An omnidirectional wheel, 200 mm across, carries six large and six small free-turning rollers alternately round its rim. Six of these parts hold them. All sizes are from the wheel's axis.

- Small roller: axis at 87 mm, on the part's centre line; bearing inner rings 42 mm apart over their outer faces; 4 mm pin, 50 mm long.
- Large rollers: axes at 77 mm, 30° to either side. The part holds the near end of each. The inner ring's face is 13.5 mm from that roller's middle, and a 4 mm journal reaches to 18 mm.
- Each large roller's end is a cup of 31 mm bore, which the part must enter.
- Clamped between two plates 8 mm apart, by two M4 screws at 44 mm radius, 11 mm apart; a 64 mm hub flange lies inside.
- Up to 500 N on the roller that touches the floor.
- Nothing beyond 97 mm radius.
- 18 a year.

One flat piece can hold both ends of the small roller and one end of each neighbour, so a single piece fixes the spacing between rollers. I mill it from 8 mm 7075 plate, which fills the gap between the clamping plates and leaves 2 mm of metal on either side of a 4 mm edge hole. A laser would be cheaper, but its edge strays by more than the 0.1 mm of play that each bearing's inner ring has to the part.

Two horns reach into the large rollers' cups. Their tips end about 94 mm from the axis, clear of the floor. Where a horn faces a bearing, a land 0.4 mm high meets only the inner ring, so that the outer ring turns free. At the large rollers the land is as tall as the plate, 8 mm. At the small roller a land 5 mm wide and that tall would not do, as a 624's inner ring is only about 7 mm across: the land's corners would stand 4.7 mm from the pin's axis, over 1 mm past the ring, and could rub on the shield, which turns with the outer ring. So I mill these two lands back by their 0.4 mm over 1.8 mm from each face of the plate, which leaves 5 × 4.4 mm, with corners at 3.3 mm.

Pin holes are drilled and reamed after cutting, those of the small roller in one setting through both horns. One side is a press fit, the other a slip fit, so a pin is driven home only once. With the whole 500 N on one horn, and the land left out because its rim round the hole is thin, the pin's 3.5 mm engagement sees 500 / (4 × 3.5) = 36 MPa.

The part in build123d (millimetres):

```python
"""Roller fork."""

import math
from functools import cache
from build123d import *

CLEAR = {3: 3.4, 4: 4.5, 5: 5.5, 6: 6.6, 8: 8.4, 10: 10.5}  # ISO 273
PRESS = 0.02
LARGE = dict(axis=77, length=52, core=34, bore=19, hub=27, pin=36, turn=0, bearing=(8, 22, 7), land=9, spacer=11)  # bearings 608; its ends are cups, in which the small rollers nest
SMALL = dict(axis=87, length=42, core=17, bore=10, hub=42, pin=50, turn=30, bearing=(4, 13, 5), land=5, spacer=6.5)  # bearings 624
ROLLER_PIN = 4
ROLLER_PLAY = 0.1
SLIP = 0.01  # g6: the rollers' inner rings slide on by hand, and a spacer between them backs each up, so that no press force crosses the balls
FORK_LAND = (0.8, 0.4)  # flank and height of the land on a fork that faces a bearing's inner ring
SMALL_LAND_T = 4.4  # what is left of the plate's thickness at the small roller's lands, so that their corners stay on the inner ring
FORK_T, FORK_SCREWS, FORK_STEM, FORK_SADDLE = 8, (44, 5.5), [(28, 11), (55, 11, 3), (61.5, 5.4, 2), (64.5, 5.4, 2)], [(75.2, 1), (73.2, 8, 20)]  # one half, from the wheel's axis
FORK_HORN, FORK_TIP = [(63.5, 27.2, 2), (63.5, 22, 3), (70, 2), (83.5, 1)], (83.5, 26)  # the horn in a large roller's cup, along that roller's radius and axis; its tip round the small roller's pin
HUB_FLANGE = 64
DOWN = (Align.CENTER, Align.CENTER, Align.MAX)
X, Y, Z = Vector(1, 0, 0), Vector(0, 1, 0), Vector(0, 0, 1)
SIDES = (1, -1)


def heading(angle):
    return Vector(math.cos(math.radians(angle)), math.sin(math.radians(angle)), 0)


def frame(origin, x=X, z=Z):
    return Location(Plane(Vector(origin), x, z))


def spots(points, out=Z):
    """Places on a face whose normal is out."""
    return [frame(p, Y if abs(out.X) > 0.9 else X, out) for p in points]


def grid(dx, dy, z, out=Z, centre=(0, 0)):
    return spots(dict.fromkeys((centre[0] + i * dx / 2, centre[1] + j * dy / 2, z) for i in SIDES for j in SIDES), out)


def outline(corners):
    """A sketch through corners (x, y) or (x, y, radius)."""
    with BuildSketch() as shape:
        Polygon(*[c[:2] for c in corners], align=None)
        for c in corners:
            if len(c) > 2:
                fillet(shape.vertices().sort_by_distance((*c[:2], 0))[0], c[2])
    return shape.sketch


def drill(places, d, depth):
    """Through or flat-bottomed holes; a tapped through hole is drawn at the thread's size."""
    with Locations(*places):
        Cylinder(d / 2, depth, align=DOWN, mode=Mode.SUBTRACT)


FORK_FACES = {name: size["hub"] / 2 + ROLLER_PLAY for name, size in (("large", LARGE), ("small", SMALL))}


def by_large_roller(r, along, side=1):
    """A point of a fork, given along the radius and the axis of the large roller on that side."""
    return tuple(heading(side * SMALL["turn"]) * r + heading(side * (SMALL["turn"] - 90)) * along)[:2]


def fork_screws(z):
    return grid(0, 2 * FORK_SCREWS[1], z, centre=(FORK_SCREWS[0], 0))


def fork_pin_holes():
    """Each pin or axle is pressed into the horn at -y, and slips into one at +y."""
    small = [frame((SMALL["axis"], s * FORK_TIP[1]), Z, Y * s) for s in SIDES]
    large = [frame(by_large_roller(LARGE["axis"], FORK_FACES["large"], s), Z, heading(s * (SMALL["turn"] + 90))) for s in SIDES]
    return [(place, d + s * PRESS) for places, d in ((small, ROLLER_PIN - SLIP), (large, ROLLER_PIN)) for s, place in zip(SIDES, places)]


@cache
def make_roller_fork():
    """x runs out from the wheel's axis. It holds both ends of a small roller's pin, and one end of each neighbour's axle."""
    flank, height = FORK_LAND
    cheek, face = (FORK_FACES[k] + height for k in ("small", "large"))
    land = lambda size, at: [(size["axis"] + s * (size["land"] / 2 + wider), at - up) for s in (-1, 1) for wider, up in ((0, height), (flank, 0))[::s]]
    (*under, (r0, round0), (r1, round1)), (low, tip), ((deep, corner), saddle) = FORK_HORN, FORK_TIP, FORK_SADDLE
    horn = [(*by_large_roller(r, along), *radius) for r, along, *radius in [*under, (r0, face, round0), *land(LARGE, face), (r1, face, round1)]]
    half = FORK_STEM + horn + [(low, tip), (SMALL["axis"] + SMALL["land"] / 2 + flank, tip, 0.5), *land(SMALL, cheek)[::-1], (deep, cheek, corner), saddle]
    with BuildPart() as fork:
        with BuildSketch():
            add(outline([(x, -y, *r) for x, y, *r in half] + half[::-1]))
            Circle(HUB_FLANGE / 2, mode=Mode.SUBTRACT)
        extrude(amount=FORK_T / 2, both=True)
        with Locations(*[(SMALL["axis"], 0, s * FORK_T / 2) for s in SIDES]):  # the small roller's lands are cut back from both faces
            Box(SMALL["land"] + 4 * flank, 2 * cheek, FORK_T - SMALL_LAND_T, mode=Mode.SUBTRACT)
        drill(fork_screws(FORK_T / 2), CLEAR[4], FORK_T)
        for place, d in fork_pin_holes():
            drill([place], d, 10)
    return fork.part


result = make_roller_fork()
```
